The neck joins a robot's wrist fork to the gear that rolls the wrist. Datum: the fork's joint face; distances in mm toward the forearm.

- Fork, a sand casting: four M8 screws on an 84 circle, at 45° to level, reaching 15 past the datum. Its oil room is 68 across at the datum. Its cheeks, 95 tall as cast and 116 wide, lie in front. Above and below them is a rim 115 across, with a 110 pilot 5 long.
- Gear output: face at 68, pilot 84, eight M5 threads on a 72 circle, the first 22.5° off level.
- The gear's fixed case, 110 across, starts at 70; the fixed mount at 81. Cover the case.
- A 20 mm shaft passes through, in a 20 × 32 × 7 bearing at 17 to 24 and a 20 × 32 × 5 seal at 27 to 32. Oil is in front, grease behind.
- A zeroing feeler points at the axis at 74.5, from a radius of 77.5, at one side and level with the axis.
- Peak torque 178 N m; splash outside. 100 a year.

All the interfaces are round and share one axis, so the neck is turned from 6061-T6. Bearing seat and pilots then run true to each other, and no casting pattern is needed.

A web in the middle carries the bearing, a shoulder and the seal, and parts the oil from the grease. A snap ring groove holds the bearing.

The M5 screws go in from the front, down counterbores 35 mm deep, before the fork covers them. The fork's oil room still overlaps the counterbores by 2.75 mm, so oil can follow the screws to the gear's face. That face is bedded in liquid sealant, and the screws are set in thread lock. At 7 kN each and a friction of 0.15 they hold 8 × 7,000 × 0.15 × 0.036 = 302 N m, against 178. Four M8 threads, 17 mm deep, take the fork.

In front, a slot lets the fork's cheeks through and leaves two lips, above and below, that centre its 110 mm pilot. A slot 96 mm wide would be only 0.5 mm clear a side, and a sand casting 95 mm tall can come out 1 mm or more over: such a fork would jam. The slot is therefore 98 mm wide, which gives the cheeks the same 1.5 mm that the lips leave round the rim. Behind, the body widens from 128 to 154 mm to shroud the gear case, 1 mm clear all round. Its rim has the notch for the feeler.

The part in CadQuery (millimetres):

```python
"""Wrist neck.

Its axis is z, from the wrist's centre toward the forearm; the fork's joint face, the brief's datum, is at z = 180. x is level, and the lips stand at +y and -y.
"""

import math
import cadquery as cq

LEAD_IN = 0.4  # chamfer on turned edges and on the mouths of seats
PRESS = 0.02  # added to the shaft of a press fit; bearings take half of it
DRILL_POINT = 140
NOTCH_D = 5
SEAM = 1.5


def polar(radius, angle):
    return radius * math.cos(math.radians(angle)), radius * math.sin(math.radians(angle))


def ring(diameter, count):
    """Points on a pitch circle; they straddle the x axis."""
    return [polar(diameter / 2, (180 + 360 * k) / count) for k in range(count)]


def turned(points):
    """A round piece about z, through (diameter, z)."""
    return cq.Workplane("XZ").polyline([(d / 2, z) for d, z in points]).close().revolve(360, (0, 0), (0, 1))


def band(outer, inner, z0, z1):
    """A plain ring."""
    return turned([(inner, z0), (outer, z0), (outer, z1), (inner, z1)])


def drill_tip(diameter):
    return diameter / 2 / math.tan(math.radians(DRILL_POINT / 2))


FORK_END = 180
FORK_PILOT = 110
FORK_PILOT_LENGTH = 5
FORK_CIRCLE = 84
NECK_START, NECK_END, MOUNT_START = 160, 260, 261
MOUNT_END = 288
CROSS_AXIS = 155  # from the wrist's centre to the apex of the mitre gears in the fork
DRIVER_BACK = 42
BEARING_OUTSIDE, BEARING_WIDTH = 32, 7  # 6804
SEAL_WIDTH = 5
GEAR_OUTSIDE, GEAR_HUB, GEAR_SEAT = 110, 84, 13
NECK_SEAT = CROSS_AXIS + DRIVER_BACK
NECK_SHOULDER = NECK_SEAT + BEARING_WIDTH
BEARING_SHOULDER = 3
NECK_SNAP_ROOT, NECK_SNAP_WIDTH = 32.8, 1.3
NECK_SCREW_CIRCLE, NECK_SCREW_GRIP = 72, 33
NECK_FLOOR = MOUNT_START - GEAR_SEAT
NECK_WEB = (NECK_SEAT - 3, NECK_SHOULDER + BEARING_SHOULDER + SEAL_WIDTH)
NECK_D = 154

PILOT_START = FORK_END - FORK_PILOT_LENGTH + 1
SEAL_START = NECK_SHOULDER + BEARING_SHOULDER
BEARING_BORE = BEARING_OUTSIDE - PRESS / 2
SHOULDER_BORE = BEARING_OUTSIDE - 4
HUB_END = NECK_FLOOR + 1.5
CUT = 2 * LEAD_IN

outside = [
    (123, NECK_START), (128, 170), (128, 210), (136, 224), (150, 240), (NECK_D, 250),
    (NECK_D, NECK_END - LEAD_IN), (NECK_D - CUT, NECK_END),
]
bore = [
    (118 + CUT, NECK_START), (118, NECK_START + LEAD_IN), (118, PILOT_START),
    (FORK_PILOT + CUT, PILOT_START), (FORK_PILOT, PILOT_START + LEAD_IN), (FORK_PILOT, FORK_END),
    (52 + CUT, FORK_END), (52, FORK_END + LEAD_IN), (52, NECK_WEB[0]),
    # the bores for a bearing, its shoulder and a seal
    (BEARING_BORE + CUT, NECK_WEB[0]), (BEARING_BORE, NECK_WEB[0] + LEAD_IN), (BEARING_BORE, NECK_SHOULDER),
    (SHOULDER_BORE + CUT, NECK_SHOULDER), (SHOULDER_BORE, NECK_SHOULDER + LEAD_IN),
    (SHOULDER_BORE, SEAL_START - LEAD_IN), (SHOULDER_BORE + CUT, SEAL_START),
    (BEARING_OUTSIDE, SEAL_START), (BEARING_OUTSIDE, NECK_WEB[1] - LEAD_IN), (BEARING_OUTSIDE + CUT, NECK_WEB[1]),
    # the seat of the gear
    (52, NECK_WEB[1]), (52, NECK_FLOOR - LEAD_IN), (52 + CUT, NECK_FLOOR),
    (GEAR_HUB, NECK_FLOOR), (GEAR_HUB, HUB_END - LEAD_IN), (GEAR_HUB + CUT, HUB_END),
    (GEAR_OUTSIDE + 2, HUB_END), (GEAR_OUTSIDE + 2, NECK_END - LEAD_IN), (GEAR_OUTSIDE + 2 + CUT, NECK_END),
]
piece = turned(outside + bore[::-1])

# A fine groove round the outside, and the snap ring's groove in the bore
piece = piece.cut(band(140, 128 - SEAM, 190 - SEAM / 2, 190 + SEAM / 2))
piece = piece.cut(band(NECK_SNAP_ROOT, 0, NECK_SEAT - NECK_SNAP_WIDTH, NECK_SEAT))

# 1.5 clear of the fork's cast cheeks, above and below
cheeks = cq.Workplane("XY", origin=(0, 0, NECK_START)).rect(160, 98).extrude(FORK_END - NECK_START)
piece = piece.cut(cheeks)

# Neck screws, M5, with their heads sunk from the fork's side
neck_points = ring(NECK_SCREW_CIRCLE, 8)
clearance = cq.Workplane("XY", origin=(0, 0, FORK_END)).pushPoints(neck_points).circle(5.5 / 2).extrude(NECK_FLOOR - FORK_END)
heads = (
    cq.Workplane("XY", origin=(0, 0, FORK_END))
    .pushPoints(neck_points)
    .circle(9.5 / 2)
    .extrude(NECK_FLOOR - FORK_END - NECK_SCREW_GRIP)
)
piece = piece.cut(heads).cut(clearance)

# Tapped holes for the wrist fork screws, M8
TAP_D, TAP_DRILL, TAP_DEPTH, TAP_DRILL_DEPTH = 8, 6.8, 17, 19.5
tapped = turned([
    (0, FORK_END),
    (TAP_D, FORK_END),
    (TAP_D, FORK_END + TAP_DEPTH),
    (TAP_DRILL, FORK_END + TAP_DEPTH),
    (TAP_DRILL, FORK_END + TAP_DRILL_DEPTH),
    (0, FORK_END + TAP_DRILL_DEPTH + drill_tip(TAP_DRILL)),
])
for x, y in ring(FORK_CIRCLE, 4):
    piece = piece.cut(tapped.translate((x, y, 0)))

# The A4 gauge's notch, a countersunk drilling at -x
notch = (
    cq.Workplane("XZ", origin=(-NECK_D / 2, 0, (MOUNT_START + MOUNT_END) / 2 - 20))
    .polyline([(0, 0), (0, NOTCH_D / 2), (NOTCH_D / 2 - 1, 1), (3, 1), (3 + drill_tip(2), 0)])
    .close()
    .revolve(360, (0, 0), (1, 0))
)
result = piece.cut(notch)
```
